Where the power lead leaves a servo motor, it passes through the front wall of a plastic block screwed onto the housing. This seal closes the gap round the lead to IP65.

- Lead: round sheath, 8.5 mm, its axis 6 mm above the block's foot.
- Pocket in the block: open at the foot, 5.2 mm long along the lead. Across, it is an arch 11.9 mm wide, concentric with the lead, whose legs spread by 3° a side down to the foot.
- Below: a soft flat gasket, level with the block's foot.
- The block comes down from above and must close by its two small screws.
- Oil mist and coolant splashes; housing up to 95 °C.
- 100,000 a year.

Oil and a moulded pocket point to NBR, compression moulded in the pocket's own shape but slightly larger.

The arch is 12.5 mm wide, so the pocket squeezes it by 0.3 mm a side. The bore is 8.2 mm, 0.3 mm under the sheath. Together they take 0.45 mm out of a 2.15 mm wall, about a fifth, which is enough to seal and still lets two small screws close the block.

Rubber changes shape but not volume. The grommet is therefore 4 mm long in a 5.2 mm pocket, so that it can bulge endways.

The legs spread by 3° like the pocket's, so the block wedges the rubber inward as it comes down, and does not scrape it. The flat foot, with 1.9 mm of rubber under the bore, presses on the gasket and closes the corner between the two seals.

CAD program (build123d, mm):

```python
"""Power grommet. Squeezed between block and gasket, it seals the power lead"""

from math import cos, radians, sin, tan
from build123d import *

CORE_DRAFT = 3
POWER_D = 8.5
POWER_HEIGHT = 6
GROMMET_W = 12.5
GROMMET_L = 4
SQUEEZE = 0.3


def polar(radius, angle):
    return radius * cos(radians(angle)), radius * sin(radians(angle))


def slope(height, angle):
    return height * tan(radians(angle))


def drafted_arch(width):
    """An arch round the power lead whose legs spread by the draft of a shut-off."""
    half = width / 2
    x, z = polar(half, CORE_DRAFT)
    foot = x + slope(POWER_HEIGHT + z, CORE_DRAFT)
    with BuildSketch(Plane.XZ) as sketch:
        with BuildLine():
            Polyline((-x, POWER_HEIGHT + z), (-foot, 0), (foot, 0), (x, POWER_HEIGHT + z))
            ThreePointArc((x, POWER_HEIGHT + z), (0, POWER_HEIGHT + half), (-x, POWER_HEIGHT + z))
        make_face()
    return sketch.sketch


with BuildPart() as grommet:
    extrude(drafted_arch(GROMMET_W), GROMMET_L, dir=(0, 1, 0))
    with BuildSketch(Plane.XZ):
        with Locations((0, POWER_HEIGHT)):
            Circle((POWER_D - SQUEEZE) / 2)
    extrude(amount=-GROMMET_L, mode=Mode.SUBTRACT)

result = grommet.part
```
